Needed 80 times a year, this wall forms one long side of a rover's body and carries two wheel drives; a drop puts 150 N on a wheel 63 mm outside it, a moment of 9.5 N m. From the middle of its outer face, x along and y up, the wheel axes lie at x = ±99, y = -10; at each, a 37 mm gearmotor sits inside, its middle 7 mm above the axis, with a 12 mm pilot on the axis and M3 threads at (±13.4, 14.75), (0, 22.5) and (±13.4, -0.75) from it, and a bearing housing sits outside, with two more M3 screws at (±18, -7.5). Floor and lid seal lie 56 mm apart and take M3 screws at x = 0 and ±82, and the end walls' inner faces stand 256 mm apart and take M3 screws at y = -14.5 and 12.5, all 10 mm in from the outer face, in damp and dust. The end walls have 2 mm flanges of their own, level with this wall's top and bottom, which reach in to x = ±107.

The wall must join four neighbours and stay stiff under the wheels. One blank of 2 mm aluminium 5052-H32, laser cut and bent on all four sides, does both. It is then powder coated.

The flanges are 18 mm deep, which puts the screw line at 10 mm well inside them. The top and bottom flanges are 212 mm long and the end tabs 48 mm high. They stop short of the corners, so the bends never run into each other, and the end walls' flanges clear the long flanges by 1 mm and the tabs by 2 mm; the gaps are sealed later.

Each drive has a 12.5 mm hole round the 12 mm pilot. The pilot passes through without touching, so it can centre the bearing housing directly. Five 3.4 mm holes pass the gearbox screws. The two outer housing screws, and all the flange screws, get 4.2 mm holes for pressed-in M3 nuts, since the inside is out of reach after closing.

CAD program (CadQuery, mm):

```python
"""Side wall."""

import math
import cadquery as cq

TYRE_R = 85
WHEELBASE = 198
MOTOR_OFF = 7  # the gearbox's middle above its shaft
MOTOR_PCD = 31  # six M3 of the 37D gearbox
MOTOR_BOSS = (12, 6)  # the 37D gearbox's pilot round its shaft
MOTOR_HOLES = [(MOTOR_PCD / 2 * math.cos(math.radians(a)), MOTOR_OFF + MOTOR_PCD / 2 * math.sin(math.radians(a))) for a in (30, 90, 150, 210, 330, 270)]
FAR_HOLES, NEAR_HOLES = MOTOR_HOLES[:3], MOTOR_HOLES[3:5]
FOOT_HOLES = [(-18, -7.5), (18, -7.5)]
BOX_L = 260
BOX_W = 200
FLOOR_Z = 65
DECK_Z = 128
SHEET = 2  # also the inside bend radius
PLATE = 3
GASKET_GAP = 2  # kept by a stop at each screw
WALL_LOW = FLOOR_Z + SHEET
WALL_H = DECK_Z - PLATE - GASKET_GAP - WALL_LOW
WALL_Z = WALL_LOW + WALL_H / 2
SIDE_FLANGE = 18
SIDE_FLANGE_L = 212
SCREW_Y = 90
SIDE_SCREWS = [-82, 0, 82]
CLINCH_HOLE = 4.2
PANEL_Z = 94
PANEL_PITCH = 27
CLEAR = {3: 3.4, 4: 4.5}


def channel(plane, width, depth, t):
    """Section of a bent channel that stands on y = 0."""
    w = width / 2
    return (
        cq.Workplane(plane)
        .moveTo(-w, depth)
        .lineTo(-w, 2 * t)
        .tangentArcPoint((-w + 2 * t, 0), relative=False)
        .lineTo(w - 2 * t, 0)
        .tangentArcPoint((w, 2 * t), relative=False)
        .lineTo(w, depth)
        .lineTo(w - t, depth)
        .lineTo(w - t, 2 * t)
        .tangentArcPoint((w - 2 * t, t), relative=False)
        .lineTo(-w + 2 * t, t)
        .tangentArcPoint((-w + t, 2 * t), relative=False)
        .lineTo(-w + t, depth)
        .close()
    )


def side_wall_holes():
    """(x, y, diameter) in the web of a side wall."""
    drive = [(0, 0, MOTOR_BOSS[0] + 0.5), *[(x, y, CLEAR[3]) for x, y in FAR_HOLES + NEAR_HOLES], *[(x, y, CLINCH_HOLE) for x, y in FOOT_HOLES]]
    return [(s * WHEELBASE / 2 + x, TYRE_R - WALL_Z + y, d) for s in (-1, 1) for x, y, d in drive]


wall = channel("YZ", WALL_H, SIDE_FLANGE, SHEET).extrude(SIDE_FLANGE_L / 2, both=True)
wall = wall.union(channel("XZ", BOX_L - 2 * SHEET, SIDE_FLANGE, SHEET).extrude(WALL_H / 2 - 2 * SHEET, both=True))
for x, y, d in side_wall_holes():
    wall = wall.cut(cq.Workplane("XY").moveTo(x, y).circle(d / 2).extrude(3 * SHEET / 2, both=True))

side_screws = (
    cq.Workplane("XZ")
    .pushPoints([(x, BOX_W / 2 - SCREW_Y) for x in SIDE_SCREWS])
    .circle(CLINCH_HOLE / 2)
    .extrude(WALL_H, both=True)
)
panel_screws = (
    cq.Workplane("YZ")
    .pushPoints([(PANEL_Z - WALL_Z + s * PANEL_PITCH / 2, BOX_W / 2 - SCREW_Y) for s in (-1, 1)])
    .circle(CLINCH_HOLE / 2)
    .extrude(BOX_L, both=True)
)

result = wall.cut(side_screws).cut(panel_screws)
```
